- Outer cover and all-round bumper of a robotic mower; it floats 5 mm each way.
- Datum: ground under the drive axle's middle; nose toward -y, z up, mm.
- Carried by four rubber posts at (±72, -285) and (±98, 48), through keepers with upper faces at z 192 and screws 14 ahead and behind.
- Stopped by three buffers, 22 across: (0, -285), top z 203; (±100, -10), top z 209.
- Bump magnet, 10 × 5: (0, -328), underside z 167.
- Control panel to reach: x ±67, y -203 to 90, z 207.
- Clear lid over it: hinge axis y -216, z 211, on 4 mm pins that reach x ±61; opens 96°; rests at (±71, -80), z 218; held shut by magnets, 5 × 2, at (±67, -80).
- Wheels: 200 across, x ±152 to ±202, axle z 100.
- Charging funnel in the nose: 98 × 38, middle z 166; screwed on from below at (±30, -396), seat z 182.5.
- A trim band and a skirt at z 71 screw on; their points are free.
- May be lifted by it: 86 N.
- Sun and rain; 30,000 a year.

This cover stands in the sun all season, so it is ASA, which keeps its colour without paint. It is one injection moulding with a 3.2 mm wall. Only the nose opening faces sideways and needs a slide.

Each buffer stands in a ring moulded under the roof. The ring's bore is 32 mm round a 22 mm buffer, which gives exactly 5 mm each way, and it overlaps the buffer by 10 mm in height.

The panel opening is about 160 mm wide. It clears the panel by more than the float on every side, so the shell never strikes it.

The lid's ledges and hinge knuckles are part of the moulding. The core reaches their undersides through windows beside the opening, which saves further slides. Separate heels take the open lid's push, so the hinge pins don't.

Keepers, magnet, skirt and socket get bosses on the inside. The trim's bosses sit in wells sunk from above.

The model, in build123d:

```python
"""Shell."""

import math
from functools import cache
from build123d import *

SIDES = (1, -1)
SHELL_WALL = 3.2
FOOT_Z, RIM_Z, TAIL_Z, CROWN_Z = 55, 71, 115, 219
HULL_RIBS = [
    (7, [(44, -464, 78), (44, -461, 81), (43, -453, 110), (41, -448, 116), (44, -444, 144), (50, -433, 184), (48, -428, 192), (37, -385, 205), (42, -222)]),  # bumper plate
    (4, [(88, -456, 78), (87, -453, 81), (68, -451, 92), (63, -446, 97), (54, -442, 145), (66, -431, 177), (66, -423, 188), (44, -384, 203), (47, -221)]),  # lamp hollow, inner edge
    (14, [(112, -447, 78), (110, -444, 81), (98, -440, 95), (91, -433, 98), (88, -423, 140), (88, -417, 168), (89, -409, 179), (62, -377, 201), (49, -219)]),  # lamp hollow
    (2, [(128, -438, 78), (126, -435, 81), (118, -428, 96), (108, -421, 100), (117, -401, 134), (111, -399, 156), (110, -392, 171), (72, -368, 200), (50, -216)]),  # lamp hollow, outer edge
    (2, [(141, -428, 78), (138, -426, 81), (128, -421, 98), (127, -418, 104), (127, -398, 138), (126, -386, 158), (120, -378, 171), (78, -358, 200), (51, -212)]),  # cheek, inner edge
    (5, [(162, -404, 78), (159, -402, 81), (156, -391, 100), (153, -379, 120), (150, -367, 139), (132, -368, 162), (125, -358, 173), (80, -342, 201), (52, -205)]),  # cheek, outer edge
    (30, [(174, -352, 78), (171, -351, 81), (167, -340, 101), (162, -333, 120), (155, -325, 145), (132, -322, 168), (128, -320, 179), (84, -305, 206), (52, -195)]),  # flank
    (4, [(184, -208, 78), (181, -208, 81), (177, -203, 102), (172, -220, 117), (161, -262, 154), (137, -258, 178), (133, -256, 189), (91, -248, 211), (52, -180)]),  # side pocket, lip
    (4, [(184, -196, 78), (181, -196, 81), (178, -192, 102), (161, -190, 116), (146, -243, 174), (138, -241, 181), (134, -240, 191), (92, -232, 213), (52, -170)]),  # side pocket, floor
    (4, [(186, -100, 78), (183, -100, 81), (182, -100, 106), (164, -100, 120), (153, -94, 193), (146, -94, 200), (142, -94, 212), (98, -94, 221), (50, -94)]),  # behind the arch's front
    (4, [(160, -60, 78), (158, -60, 84), (155, -60, 106), (150, -60, 125), (140, -60, 185), (134, -60, 196), (126, -60, 210), (98, -56, 220), (50, -50)]),  # under the arch
    (10, [(142, 70, 78), (141, 70, 84), (139, 70, 115), (134, 70, 172), (128, 68, 183), (122, 66, 190), (110, 64, 210), (78, 52, 216), (50, 30)]),  # under the arch
    (5, [(124, 135, 78), (124, 134, 84), (122, 131, 115), (118, 119, 176), (112, 115, 186), (104, 110, 190), (90, 101, 210), (66, 72, 215), (46, 50)]),  # tail bumper, end
    (22, [(78, 161, 78), (78, 160, 84), (77, 155, 115), (72, 143, 175), (70, 136, 186), (67, 127, 190), (62, 116, 210), (50, 84, 215), (36, 58)]),  # tail bumper, corner
    (30, [(30, 165, 78), (30, 164, 84), (30, 160, 115), (30, 149, 176), (30, 142, 186), (30, 131, 190), (28, 122, 210), (24, 90, 215), (18, 60)]),  # tail
]
HULL_BLENDS = (0, 1, 1, 2, 2, 2.5, 2.5, 6, 40, 0)  # one for each line that runs round the hull, from the foot up
HULL_SOFT, HULL_CRISP_LINES = 25, (3, 4, 5, 6)
ARCH_PROFILES = [
    (0, [(62, -100, 40), (62, -96, 125), (62, -86, 172), (62, -62, 196), (62, 10, 198), (62, 70, 194), (62, 98, 150), (62, 138, 40)]),
    (6, [(128, -126, 40), (122, -122, 125), (112, -106, 190), (97, -80, 219), (93, 10, 219), (84, 94, 212.5), (94, 120, 158), (102, 168, 40)]),  # valley
    (7, [(178, -125, 40), (172, -121, 125), (156, -109, 192), (144, -85, 234), (146, 10, 236), (149, 98, 227), (141, 124, 162), (128, 172, 40)]),  # ridge
    (2, [(190, -120, 40), (190, -117, 125), (189, -97, 182), (187, -67, 209), (192, 10, 215), (195, 77, 210), (191, 101, 164), (177, 157, 40)]),  # outer edge
    (0, [(210, -115, 40), (210, -111, 125), (210, -91, 174), (210, -61, 198), (210, 10, 204), (210, 68, 201), (210, 91, 158), (210, 146, 40)]),
]
ARCH_BLENDS = (2, 30, 25, 22, 60, 24, 30, 2)
ARCH_EDGE, ARCH_LEAN = [(192.5, -500), (192.5, -113), (188.5, -108, 5), (188.5, -40, 200), (195.4, 84, 30), (180, 121), (150, 200)], 1.2
OPENING = [(59, -238, 17), (74, -150, 200), (80, -60, 200), (80, 52, 60), (70, 94, 26), (20, 98, 100)]  # x, y and radius of each corner
OPENING_Z = 203  # lower edge of its flange
RAIL_RECESS, RAIL_Z = [(70, -92), (95, -80), (105, -24), (104, -14), (86, 12), (70, 12)], 218
RAIL_BARS = [(79.5, -110, 40, 4, 0), (87, -90, 30, 9, 1), (83.5, -60, 26, 4, 0), (92, -32, 34, 10, 1)]  # x, y, length, width, slotted
RAIL_TOP, RAIL_SKEW = 224, -6
LEDGE_Y, LEDGE_LENGTH, LID_FOOT_X = -80, 14, 71
CATCH_X, CATCH = 67, (5, 2)  # magnets that keep the lid shut
LID_PAD, LID_PAD_AT, LID_PAD_ANGLE = 5, (49.4, -236.4), 22  # the open lid leans on two pads
LID_HEEL, LID_HEEL_Z = [(42, -226.5), (64, -226.5), (64, -220), (42, -220)], 194  # and its front edge bears on two heels 15 lower, which take a push off the pins
KNUCKLE_X, KNUCKLE_W, KNUCKLE_TOP = (51.3, 57, 64.4), 11, 216.4  # of the lid's hinge: inner end, end of the bridge and root
BONNET_Y, BONNET_PANEL, BONNET_RISE = -238, [(40, -122), (46, 10)], (1.7, -0.9)  # its plan from the opening's front edge, and its height there and at its front end
MAGNET_AT, MAGNET_Z = (0, -328), 167  # bump magnet
FLOAT = 5  # travel of the shell each way
BUFFERS, BUFFER, BUFFER_LAP = [(0, -285, 203), (100, -10, 209)], (16, 22, 20), 10
TRIM_WELLS = [(60, -398, 188.5), (102, -335, 181), (112, -235, 194), (118, -135, 204)]  # x, y and floor of each screw well
SKIRT_SCREWS = [(26, -452.5, 103), (104, -434, 93), (166, -290, 104), (172, -155, 104)]  # x, y and top of each core pin
SOCKET = [(39, 147, 7), (49, 172, 12), (47, 185, 7)]  # x, z and radius
SOCKET_SCREW = (30, -396, 180)
LID_PIVOT = (-216, 211)
LID_OPEN = 96
LID_Z = 222
LID_PIN = 4
POSTS = [(72, -285), (98, 48)]
KEEPER_Z = 189
POST_EAR = 14


def mirrored(half):
    """A whole outline from the corners of its left half."""
    return [*half, *((-p[0], *p[1:]) for p in reversed(half))]


def outline(corners, inset=0):
    """A face through corners (x, y) or (x, y, radius), moved inward by inset."""
    points = [Vector(*c[:2]) for c in corners]
    sense = math.copysign(1, sum(a.cross(b).Z for a, b in zip(points, points[1:] + points[:1])))
    bends = []
    for k, (p, corner) in enumerate(zip(points, corners)):
        before, after = (p - points[k - 1]).normalized(), (points[(k + 1) % len(points)] - p).normalized()
        turn = math.atan2(before.cross(after).Z, before.dot(after))
        inward = Vector(0, 0, sense).cross(before + after).normalized()
        convex = math.copysign(1, turn) * sense
        p = p + inward * (inset / math.cos(turn / 2))
        radius = max(corner[2] - inset * convex, 0.3) if len(corner) > 2 and corner[2] else 0
        reach = radius * abs(math.tan(turn / 2))
        bends.append((p - before * reach, p + inward * (convex * radius * (1 / math.cos(turn / 2) - 1)), p + after * reach, radius))
    edges = []
    for (a, mid, b, radius), following in zip(bends, bends[1:] + bends[:1]):
        edges += [Edge.make_three_point_arc(a, mid, b)] if radius else []
        edges.append(Edge.make_line(b, following[0]))
    face = Face(Wire(edges))
    return face if face.normal_at().Z > 0 else -face


def rectangle(w, h, radius=0, x=0, y=0):
    return [(x + i * w / 2, y + j * h / 2, radius) for i, j in ((1, -1), (1, 1), (-1, 1), (-1, -1))]


def slope(degrees):
    return math.tan(math.radians(degrees))


def prism(corners, z0, z1, draft=0, inset=0):
    """The outline, of its size at z0, raised or sunk to z1; it narrows by draft on the way."""
    start = Pos(0, 0, z0) * outline(corners, inset)
    if not draft:
        return Solid.extrude(start, (0, 0, z1 - z0))
    end = Pos(0, 0, z1) * outline(corners, inset + abs(z1 - z0) * slope(draft))
    return Solid.make_loft([start.outer_wire(), end.outer_wire()], ruled=True)


def across(profile, x0, x1):
    """A side profile (y, z) drawn out from x0 to x1."""
    return Plane.YZ * prism(profile, x0, x1)


def along(profile, y0, y1, draft=0, inset=0):
    """A front profile (x, z) drawn out from y0 to y1."""
    return Plane.XZ * prism(profile, -y0, -y1, draft, inset)


def peg(d, z0, z1, x=0, y=0, draft=0):
    """A round boss or core pin, d across at z0, that narrows toward z1."""
    base = Plane((x, y, z0), x_dir=(0.6, 0.8, 0), z_dir=(0, 0, z1 - z0))
    if not draft:
        return Solid.make_cylinder(d / 2, abs(z1 - z0), base)
    return Solid.make_cone(d / 2, d / 2 - abs(z1 - z0) * slope(draft), abs(z1 - z0), base)


def both(shape):
    """A left-hand feature and its mirror image."""
    return [shape, shape.mirror(Plane.YZ)]


def sculpted(rings, round_blends, cross_blends, inset, axis):
    """A body lofted through closed rings of corners, with every crease blended. The first and last ring lie square to axis. inset gives the same body inside a wall."""
    rings = [[Vector(p) for p in ring] for ring in rings]
    rows, count = len(rings), len(rings[0])
    sense = math.copysign(1, sum(a.cross(b).dot(axis) for a, b in zip(rings[0], rings[0][1:] + rings[0][:1])))

    def moved(i, j):
        p, shift = rings[i][j], Vector()
        normals = [((rings[i][(j + u) % count] - p).cross(rings[i + v][j] - p) * (u * v * sense)).normalized() for u in (1, -1) for v in (1, -1) if 0 <= i + v < rows]
        for _ in range(8):
            shift += sum((n * (1 - shift.dot(n)) for n in normals), Vector()) / len(normals)
        if i in (0, rows - 1):
            shift += axis * ((1 if i else -1) - shift.dot(axis))
        return p, p - shift * inset

    def eased(corner, neighbour, blend):
        share = min(blend / (neighbour[0] - corner[0]).length, 0.46)
        return tuple(a + (b - a) * share for a, b in zip(corner, neighbour))

    net, lines = [[moved(i, j) for j in range(count)] for i in range(rows)], []
    for i in range(rows):
        for step in (-1, 0, 1) if 0 < i < rows - 1 else (0,):
            line = [eased(net[i][j], net[i + step][j], cross_blends[i]) if step else net[i][j] for j in range(count)]
            lines.append([(eased(line[j], line[(j + u) % count], round_blends[i][j]) if u else line[j])[1] for j in range(count) for u in (-1, 0, 1)])
    bands = [span for k in range(0, len(lines) - 1, 3) for span in ((k, k + 1), (k + 1, k + 2, k + 3))][:-1]
    strips = [span for k in range(0, 3 * count, 3) for span in ((k, k + 1, k + 2), (k + 2, (k + 3) % (3 * count)))]
    faces = [Face.make_bezier_surface([[lines[i][j] for j in strip] for i in band]) for band in bands for strip in strips]
    faces += [Face(Wire([Edge.make_bezier(*(line[j] for j in strip)) for strip in strips])) for line in (lines[0], lines[-1])]
    return Solid(Shell(faces))


def pairs(places):
    """Left-hand places and their twins on the right."""
    return [(side * p[0], *p[1:]) for p in places for side in SIDES if p[0] or side > 0]


@cache
def hull(inset=0.0):
    ribs = [(blend, [(c[0][0] * 1.006, c[0][1] * 1.003, FOOT_Z - 10), *c[:-1], (*c[-1], CROWN_Z)]) for blend, c in HULL_RIBS]
    rings = [mirrored([corners[i] for _, corners in ribs]) for i in range(len(HULL_BLENDS))]
    crisp = [blend for blend, _ in ribs + ribs[::-1]]
    return sculpted(rings, [crisp if i in HULL_CRISP_LINES else [HULL_SOFT] * len(crisp) for i in range(len(rings))], HULL_BLENDS, inset, Vector(0, 0, 1))


@cache
def arch(inset=0.0):
    return sculpted([corners for _, corners in ARCH_PROFILES], [ARCH_BLENDS] * len(ARCH_PROFILES), [blend for blend, _ in ARCH_PROFILES], inset, Vector(1, 0, 0))


def under_rim():
    """All that lies below the shell's rim."""
    return across([(-600, 0), (-600, RIM_Z), (-100, RIM_Z), (60, TAIL_Z), (300, TAIL_Z), (300, 0)], -300, 300)


def between_arch_edges():
    return prism(mirrored(ARCH_EDGE), 20, 260, ARCH_LEAN)


def console_opening(inset=0):
    return prism(mirrored(OPENING), 250, OPENING_Z, 2, inset - 1)


def nose_opening():
    return along(mirrored(SOCKET), -520, -412, 0.6, -1.3)


def lid_ledges():
    """The shelves that the lid stands on, the knuckles of its hinge, and the pads that stop it over its outer lugs. A pin lies on its knuckle's floor and under the bridge."""
    (y, z), (inner, middle, root) = LID_PIVOT, KNUCKLE_X
    shelf = prism(rectangle(18, LEDGE_LENGTH, 1, LID_FOOT_X, LEDGE_Y), RAIL_Z - 4, RAIL_Z) - peg(CATCH[0] + 0.1, RAIL_Z - CATCH[1], RAIL_Z + 1, CATCH_X, LEDGE_Y)
    knuckle = prism(rectangle(root - inner, KNUCKLE_W, 1, (inner + root) / 2, y), OPENING_Z, KNUCKLE_TOP, 0.6)
    knuckle -= prism(rectangle(10, LID_PIN + 0.8, x=middle + 4.4, y=y), z - LID_PIN / 2 - 0.15, KNUCKLE_TOP + 1, -0.6)
    pad = Pos(*LID_PAD_AT) * Rot(Z=LID_PAD_ANGLE) * prism(rectangle(LID_PAD, LID_PAD), OPENING_Z, KNUCKLE_TOP, 0.6)
    return both(shelf) + both(knuckle) + both(pad)


def lid_heels():
    """Each is cut back to the face that the lid's rim has when it is open."""
    y, z = LID_PIVOT
    swung = Pos(0, y, z) * Rot(LID_OPEN, 0, 0) * prism(rectangle(109, 60), LID_Z - z, LID_Z - z + 20, -1)
    return both(prism(LID_HEEL, OPENING_Z, LID_HEEL_Z, 1) - swung)


def bonnet_panel():
    """The raised middle of the bonnet, which runs out toward the nose."""
    (_, front_y, front_z), (_, rear_y) = HULL_RIBS[0][1][-2:]
    fall = (CROWN_Z - front_z) / (rear_y - front_y)
    tilt = math.degrees(math.atan(fall + (BONNET_RISE[1] - BONNET_RISE[0]) / BONNET_PANEL[0][1]))
    return Pos(0, BONNET_Y, CROWN_Z - fall * (rear_y - BONNET_Y) + BONNET_RISE[0]) * Rot(tilt, 0, 0) * prism(mirrored(BONNET_PANEL), 0, -2.8, -60)


def ledge_windows():
    """The way of the core up to the undersides of the shelves and the bridges."""
    (y, z), (inner, middle, _) = LID_PIVOT, KNUCKLE_X
    under_shelf = prism(rectangle(26, LEDGE_LENGTH + 1, x=LID_FOOT_X + 2, y=LEDGE_Y), OPENING_Z - 1, RAIL_Z - SHELL_WALL, 0.6)
    under_bridge = prism(rectangle(middle - inner + 1, LID_PIN + 0.3, x=(inner + middle - 1) / 2, y=y), z + LID_PIN / 2 + 0.15, OPENING_Z - 1, -0.6)
    return both(under_shelf) + both(under_bridge)


@cache
def shell_skin():
    """The shell's outside, as one solid."""
    with BuildPart() as part:
        add([hull(), *both(arch())])
        add(between_arch_edges(), mode=Mode.INTERSECT)
        add([under_rim(), *both(prism([(*p, 2) for p in RAIL_RECESS], RAIL_Z, 245, -20))], mode=Mode.SUBTRACT)
        bars = []
        for x, y, length, width, slotted in RAIL_BARS:
            bar = prism(rectangle(width + 1, length, 1), RAIL_Z - 1.5, RAIL_TOP, 8)
            bars += both(Pos(x, y) * Rot(0, 0, RAIL_SKEW) * (bar - prism(rectangle(width - 5, length - 10, 1), RAIL_TOP + 0.5, RAIL_Z + 1, 4) if slotted else bar))
        add([*bars, bonnet_panel()])
        add([console_opening(), *(peg(7.6, z, z + 30, x, y, -1) for x, y, z in pairs(TRIM_WELLS)), *(peg(3.2, z + 1, z - 2, x, y) for x, y, z in pairs(TRIM_WELLS))], mode=Mode.SUBTRACT)
        add(lid_ledges() + lid_heels())
    return part.part


@cache
def shell_room():
    """The hollow under the shell, less its flange, wells and bosses."""
    x, y, z = SOCKET_SCREW
    keepers = [(px, py + side * POST_EAR, KEEPER_Z + 3) for px, py in pairs(POSTS) for side in SIDES]
    bosses = [peg(6.4, bz, 235, bx, by, -0.6) - peg(2.3, bz - 1, bz + 11, bx, by, 0.3) for bx, by, bz in keepers + pairs([(x, y, z + 2.5)])]
    bosses += [peg(7.6, RIM_Z, top + 40, bx, by, -0.6) - peg(3.1, RIM_Z - 1, top, bx, by, 0.5) for bx, by, top in pairs(SKIRT_SCREWS)]
    ring = BUFFER[1] + 2 * FLOAT
    bosses += [peg(ring + 4.8, top - BUFFER_LAP, 240, bx, by, -0.6) - peg(ring + 2 * BUFFER_LAP * slope(0.6), top - BUFFER_LAP, 240, bx, by, 0.6) for bx, by, top in pairs(BUFFERS)] + lid_heels()
    bosses.append(peg(13.6, MAGNET_Z, 215, *MAGNET_AT, -0.6) - peg(10.1, MAGNET_Z - 1, MAGNET_Z + 5, *MAGNET_AT) - peg(9, MAGNET_Z, 215, *MAGNET_AT, 0.6))
    with BuildPart() as part:
        add([hull(SHELL_WALL), *both(arch(SHELL_WALL))])
        add(between_arch_edges(), mode=Mode.INTERSECT)
        add([under_rim(), *both(prism([(*p, 2) for p in RAIL_RECESS], RAIL_Z - SHELL_WALL, 245, -20, -2))], mode=Mode.SUBTRACT)
        add([console_opening(-SHELL_WALL).cut(*ledge_windows()), *(peg(11.6, wz - 2, wz + 30, wx, wy, -1) for wx, wy, wz in pairs(TRIM_WELLS)), *bosses], mode=Mode.SUBTRACT)
    return part.part


with BuildPart() as part:
    add(shell_skin())
    add([shell_room(), nose_opening()], mode=Mode.SUBTRACT)

result = part.part
```
